Two of these upright plates carry the conveyor track through a pallet washer's spray tunnel. x counts from the tunnel's middle, z from the hall floor.

- Ends meet the tunnel's end walls at x = ±1265.
- Two 40 mm square cross bars are welded between the plates at x = −200 and 700, z = 555 to 595. Load: 400 N a plate.
- A return roller's M8 screw at x = −100, z = 485.5.
- At x = −745 and 755, z = 560, a spray pipe 33.7 mm across passes one plate, and a socket wrench up to 40 mm across passes the other to reach the pipe's end plug.
- Guide-rail brackets, 80 mm long where they meet the plate, at x = 0, z = 750 and 1140. The upper rail puts 35 N of weight there and only steadies pallets that stand by themselves.
- Side jets at x = −960, −600, −240 and 1000: 65° fans, lowest tip at z = 740, 121 mm outside the plate.
- A drip tray below reaches z = 457.
- 60 °C detergent. Twenty a year.

The jets decide the outline. The lowest fan spreads 121 × tan 32.5° = 77 mm before it reaches the plate, so it comes down to z = 663. I stop the top edge at 640. The bottom edge, at 470, clears the drip tray by 13 mm.

That leaves a beam 170 mm high and 2,530 mm long in 3 mm 304 sheet. With 400 N at mid-span it sees 253 N m, about 18 MPa, and sags some 0.5 mm. The two 44 mm holes for pipe and wrench lie close to mid-height, where bending stress is least.

Only the guide-rail brackets need more height, so a strip 50 mm wide rises at x = 0 to z = 1170, between the jets. The brackets overhang it by 15 mm at each side, and 50 mm of weld is ample for their load. It carries the rail's weight easily but is soft sideways, about 0.5 N/mm at the upper bracket, which is enough only for steadying. Strip and beam are one laser-cut piece, with 20 mm radii where they join.

CAD program (OpenSCAD, mm):

```openscad
// Tunnel side.

$fn = 96;

CLEAR_8 = 9;  // ISO 273, medium
PLATE = 3;
HALF = 1265;  // to the inside of an end wall
TROUGH_Z = [460, 780];
SPLASH_TOP = 1170;
CHAIN_PLATE = 21;
PITCH_LINE = 3;  // inside a sprocket's rim
CHAIN_TOP = 679;
CHAIN_BACK = CHAIN_PLATE / 2 - PITCH_LINE;
SLAT_THICK = 3;
WASH_SPROCKET = 80;
WASH_AXIS = CHAIN_TOP - SLAT_THICK - CHAIN_BACK - WASH_SPROCKET;
ROLLERS = [-1400, -100, 1400, 2400];
ROLLER = 25;
ROLLER_Z = WASH_AXIS - WASH_SPROCKET - CHAIN_BACK - SLAT_THICK - ROLLER / 2;
HEADER_Z = 560;
UNDER_X = [-745, 755];  // wash, rinse
TUNNEL_SIDE_Z = [TROUGH_Z[0] + 10, 640];

low = TUNNEL_SIDE_Z[0];
high = TUNNEL_SIDE_Z[1];
top = SPLASH_TOP;
POST = 50;  // width of the upright
POST_ROUND = 10;
ROOT_ROUND = 20;

module outline() {
    // Round the inner corners at the foot of the upright
    offset(r = -ROOT_ROUND) offset(delta = ROOT_ROUND) {
        translate([-HALF, low]) square([2 * HALF, high - low]);
        // Upright, with its top corners rounded
        offset(r = POST_ROUND) offset(delta = -POST_ROUND)
            translate([-POST / 2, low]) square([POST, top - low]);
    }
}

// Holes through an upright plate
module cross_holes(spots, d) {
    for (p = spots) translate(p) circle(d = d);
}

rotate([90, 0, 0])
    linear_extrude(PLATE, center = true)
        difference() {
            outline();
            cross_holes([for (x = ROLLERS) if (abs(x) < HALF) [x, ROLLER_Z]], CLEAR_8);
            cross_holes([for (x = UNDER_X) [x, HEADER_Z]], 44);  // for the pipes behind, and their plugs in front
        }
```
